Please design the side plate of a grapple jaw; two make a jaw, and the same plate should serve both jaws and both sides. Origin at the jaw's pivot, x outward, y up. Joined to it are a pivot boss with a 45 mm spigot at the origin, a 65 mm cross tube at (98, 0), and an 8 mm tip plate that starts at the tip, (-218.5, -704.8), and runs 130 mm back and outward, rising at 18°. An M8 bolt at (28.3, -28.3) holds the pivot pin's flag. A linkage pin with a 36 mm head has to be put in from outside at (-6, -64). Logs need a clear circle of 340 mm radius about (-370, -330). Prying can put 9.4 kN on the tip, square to the line from tip to pivot, at worst all on one plate. Mud, bark and rain; 800 a year.

Everything lies in one plane, so this is a flat 8 mm S355 plate, laser cut. It has no hand: turned over, it fits the other side.

The inner edge is a hollow arc of 380 mm radius, which clears the logs and gathers them. The back is a 322 mm arc that runs straight into the tip, so the tip plate lies along it. Between them the plate is about 142 mm deep half way down and tapers toward the tip as the bending falls off. The weakest place is just behind the tip plate, where it is 51 mm deep and 90 mm from the line of the force: 9.4 kN × 90 mm / (8 × 51²/6) = 244 MPa with everything on one plate, under the 355 MPa yield.

Boss and tube holes have 0.4 mm clearance for welding. A 38 mm hole lets the linkage pin in. The flag bolt's thread is cut after the jaw is welded.

The part in FreeCAD (millimetres):

```python
"""Cheek."""

import math

import FreeCAD as App
import Part
from FreeCAD import Vector

WELD_GAP = 0.4  # on the diameter of what is welded into a cut hole
CHEEK_T = 8
TIP_ARC, BACK_ARC = (-220, -700, 5), (-168, -350, 322)
CHEEK = [TIP_ARC, BACK_ARC, (101, -6, 53), (-5, 0, 47), (188, -45, 240), (-368, -331, -380)]
TUBE_AT = (98, 0)
TUBE_D = 65
LOWER_PIN = (-6, -64)
ACCESS_D = 38
JAW_SPIGOT_D = 45
FLAG_REACH = 40
FLAG_ANGLE = -45
FLAG_BOLT = 8


def turned(point, angle):
    """A point of the plane, turned about the origin."""
    a = math.radians(angle)
    return (point[0] * math.cos(a) - point[1] * math.sin(a),
            point[0] * math.sin(a) + point[1] * math.cos(a))


def bearing(a, b):
    """The direction from a to b, in degrees."""
    return math.degrees(math.atan2(b[1] - a[1], b[0] - a[0]))


def on_arc(arc, heading):
    """The point of an arc where the outline runs along heading."""
    x, y, r = arc
    return Vector(x + r * math.sin(heading), y - r * math.cos(heading), 0)


def straight(a, b):
    """Start, end and heading of the straight that leaves arc a and meets arc b."""
    heading = math.radians(bearing(a, b)) + math.asin((a[2] - b[2]) / math.dist(a[:2], b[:2]))
    return on_arc(a, heading), on_arc(b, heading), heading


def outline(arcs):
    """The face inside a row of arcs, taken counter-clockwise and joined by straights."""
    following = arcs[1:] + arcs[:1]
    straights = [straight(a, b) for a, b in zip(arcs, following)]
    edges = []
    for (start, end, heading), (onward, _, leaving), arc in zip(
            straights, straights[1:] + straights[:1], following):
        # a negative radius is a hollow, which turns clockwise
        if arc[2] > 0:
            turn = (leaving - heading) % (2 * math.pi)
        else:
            turn = -((heading - leaving) % (2 * math.pi))
        edges.append(Part.LineSegment(start, end).toShape())
        edges.append(Part.Arc(end, on_arc(arc, heading + turn / 2), onward).toShape())
    return Part.Face(Part.Wire(edges))


def hole(diameter, at=(0, 0)):
    """The cylinder that cuts a hole through the cheek."""
    return Part.makeCylinder(diameter / 2, CHEEK_T + 2, Vector(at[0], at[1], -1))


FLAG_BOLT_AT = turned((FLAG_REACH, 0), FLAG_ANGLE)

cheek = outline(CHEEK).extrude(Vector(0, 0, CHEEK_T))
cheek = cheek.cut(hole(JAW_SPIGOT_D + WELD_GAP))
cheek = cheek.cut(hole(TUBE_D + WELD_GAP, TUBE_AT))
cheek = cheek.cut(hole(ACCESS_D, LOWER_PIN))  # lets the linkage pin in
cheek = cheek.cut(hole(FLAG_BOLT, FLAG_BOLT_AT))

result = cheek
Part.show(result)
```
